Vacuum body for a mass spectrometer's ion optics: two pumped chambers, opened from above. Datum: ion axis at the front face; x right, y back, z up, mm.

- On the axis: ion guide y 0–141, collision cell y 380–521, both on end discs 43.9 across, 6 thick.
- Rod mounts: feet at z −36, y 161, 206, 340; M4 at x ±31, 3 mm pins at x ±15.
- Below: ISO 100 pumps at y 83 and 285, eight M8 on 145 circles; bearer, M8 at x ±50, y 184.
- Front: source on M5 at (−56, −52), (84, −52), (−52, 50); 6 mm pins at (−58.5, −26), (85, 44); ion inlet on M4 at (20, ±29), (−26, 23).
- Rear: flight housing, M6 at x ±36, z ±20, inside a 100 mm O-ring.
- Left: seven M16 feedthroughs, 20 mm thread; argon valve, M10 at y 415, z 25; roughing elbow, M16 at y 11, z 0, which pumps the ion inlet through an 8.5 mm port in the front face at (−34.5, 0).
- Lid: 3 mm cord, M5 screws.
- Light; 150 yearly.

One block of 6061-T6 is milled from 178 × 521 × 126 mm to about 13 kg. With no welds there are no seams to leak, and bores, pins and seats share one datum.

The lid's joint sets the 20 mm side walls: 3.7 mm land, 4.2 mm groove, 3.6 mm land, 5 mm thread and 3.5 mm outside. The same 20 mm gives the feedthroughs their full thread. Air pressure asks far less: even as a free cantilever 98 mm high, the wall sees 7 MPa.

The floor is 28 mm thick, which takes M8 threads from below and M4 threads from above. A 12 mm partition parts the chambers. The 44 mm bores for guide and cell run in from the ends and step down to 36 mm, so each stack stops against a shoulder. A block left standing on the floor carries the cell's inner end.

Chamber corners have a 12 mm radius, so a stout cutter reaches 98 mm down. The cord groove is 2.4 mm deep and squeezes the cord by 20%.

CAD program (build123d, mm):

```python
"""Analyser housing."""

from functools import cache
from math import cos, radians, sin
from build123d import *

X, Y, Z = Vector(1, 0, 0), Vector(0, 1, 0), Vector(0, 0, 1)
CUT = Mode.SUBTRACT


def circle(radius, count, start=0):
    return [(radius * cos(radians(start + 360 * k / count)), radius * sin(radians(start + 360 * k / count))) for k in range(count)]


def grid(xs, ys, zs):
    return [(x, y, z) for x in xs for y in ys for z in zs]


def at_y(points, y):
    return [(x, y, z) for x, z in points]


def at_z(points, z):
    return [(x, y, z) for x, y in points]


SOURCE_BOLTS, SOURCE_PINS = [(-56, -52), (84, -52), (-52, 50)], [(-58.5, -26), (85, 44)]
SUPPORT_SCREWS, ROUGHING = [(20, 29), (20, -29), (-26, 23)], (-34.5, 0)
HOUSING_X, HOUSING_Z, HOUSING_LONG, CHAMBER_X, CHAMBER_FLOOR = (-86, 92), (-64, 62), 521, (-66, 72), -36
LID_SCREWS = [(x, y) for x in (-80, 86) for y in (40, 187, 334, 481)]
LID_SEAL = (-71, 77, 15, 508, 17)
TURBO_Y, TURBO_BOLTS = (83, 285), circle(72.5, 8, 22.5)  # DN100 ISO-F
BEARER_Y, BEARER_BOLTS = (184, 815), (-50, 50)
GUIDE_LONG = 141
GUIDE_D = 44
GUIDE_Y = (0, HOUSING_LONG - GUIDE_LONG)
ROD_Y = 273
PREFILTER_Y = 161
MOUNT_SPAN = 134
MOUNT_Y = (PREFILTER_Y, ROD_Y - MOUNT_SPAN / 2, ROD_Y + MOUNT_SPAN / 2)
MOUNT_SCREWS, MOUNT_PINS = (-31, 31), (-15, 15)
ROUGHING_PORT = (HOUSING_X[0], 11, 0)
FEEDTHROUGHS, ARGON = grid([HOUSING_X[0]], (110, 265, 455), [15]), (HOUSING_X[0], 415, 25)
RF_PORTS = grid([HOUSING_X[0]], (180, 230), (35, 0))  # one for each phase of prefilter and quadrupole
TOF_BOLTS = [(x, z) for x in (-36, 36) for z in (-20, 20)]


def box(x0, x1, y0, y1, radius=0):
    return [(x0, y0, radius), (x1, y0, radius), (x1, y1, radius), (x0, y1, radius)]


def outline(corners):
    """A sketch from corners (x, y) or (x, y, radius)."""
    with BuildSketch(mode=Mode.PRIVATE) as sketch:
        Polygon(*[corner[:2] for corner in corners], align=None)
        for x, y, radius in (corner for corner in corners if any(corner[2:])):
            fillet(sketch.vertices().sort_by_distance((x, y))[0], radius)
    return sketch.sketch


def pad(axis, corners, low, high, mode=Mode.ADD):
    """Extrudes corners, given on the other two axes, from low to high along an axis."""
    plane = {"x": Plane.YZ.offset(low), "y": Plane.XZ.offset(-high), "z": Plane.XY.offset(low)}[axis]
    extrude(plane * outline(corners), high - low, dir=plane.z_dir, mode=mode)


def block(xs, ys, zs, mode=Mode.ADD):
    pad("z", box(*xs, *ys), *zs, mode)


def spin(profile, mode=Mode.ADD):
    """Revolves corners (r, z) about z."""
    revolve(Plane.XZ * outline(profile), Axis.Z, mode=mode)


def boss(points, way, diameter, length, mode=Mode.ADD):
    with Locations(*[Plane(point, z_dir=way) for point in points]):
        Cylinder(diameter / 2, length, align=(Align.CENTER, Align.CENTER, Align.MIN), mode=mode)


def drill(points, way, diameter, depth):
    boss(points, way, diameter, depth, CUT)


def gland(points, way, bore, cord):
    """Face groove that squeezes an O-ring by a fifth; the ring sits on its inner wall."""
    with Locations(*[Plane(point, z_dir=way) for point in points]):
        add(make_sleeve(bore + 2.9 * cord, bore + 0.1 * cord, 0.8 * cord), mode=CUT)


def cord_groove(x0, x1, y0, y1, radius, top):
    """The same for a 3 mm cord laid round a lid."""
    ring, inner = (outline(box(x0 - out, x1 + out, y0 - out, y1 + out, radius + out)) for out in (2.9, -1.3))
    extrude(Plane.XY.offset(top) * (ring - inner), 2.4, dir=-Z, mode=CUT)


def shifted(points, by):
    return [Vector(point) + by for point in points]


@cache
def make_sleeve(outer, inner, length):
    with BuildPart() as part:
        spin(box(inner / 2, outer / 2, 0, length))
    return part.part


def turbo_seat(centre, way, through):
    drill([centre], way, 96, through)
    gland([centre], way, 110, 3)
    drill(shifted(at_z(TURBO_BOLTS, 0), Vector(centre)), way, 8, 17)


under, top = HOUSING_Z
with BuildPart() as part:
    block(HOUSING_X, (0, HOUSING_LONG), HOUSING_Z)
    for ends in (20, GUIDE_LONG - 6), (GUIDE_LONG + 6, HOUSING_LONG - 18):
        pad("z", box(*CHAMBER_X, *ends, 12), CHAMBER_FLOOR, top, CUT)
    block((-30, 30), (GUIDE_Y[1] - 6, GUIDE_Y[1] + 6), (CHAMBER_FLOOR, 30))
    cord_groove(*LID_SEAL, top)
    drill(at_z(LID_SCREWS, top), -Z, 5, 12)
    drill(grid(MOUNT_SCREWS, MOUNT_Y, [CHAMBER_FLOOR]), -Z, 4, 12)
    drill(grid(MOUNT_PINS, MOUNT_Y, [CHAMBER_FLOOR]), -Z, 3, 6)
    for y in TURBO_Y:
        turbo_seat((0, y, under), Z, CHAMBER_FLOOR - under)
    drill(grid(BEARER_BOLTS, BEARER_Y[:1], [under]), Z, 8, 20)
    for y, way in (0, Y), (HOUSING_LONG, -Y):
        drill([(0, y, 0)], way, GUIDE_D, GUIDE_LONG)
        drill([(0, y, 0)], way, 36, GUIDE_LONG + 6)
    drill(at_y(TOF_BOLTS, HOUSING_LONG), -Y, 6.6, 18)
    drill(at_y(SOURCE_BOLTS, 0), Y, 5, 14)
    drill(at_y(SOURCE_PINS, 0), Y, 6, 13)
    drill(at_y(SUPPORT_SCREWS, 0), Y, 4, 11)
    drill(at_y([ROUGHING], 0), Y, 8.5, ROUGHING_PORT[1])
    drill([ROUGHING_PORT], X, 12, ROUGHING[0] + 5.5 - HOUSING_X[0])
    drill([ROUGHING_PORT], X, 16, 17)
    drill(FEEDTHROUGHS + RF_PORTS, X, 16, 20)
    drill([ARGON], X, 10, 20)

result = part.part
```
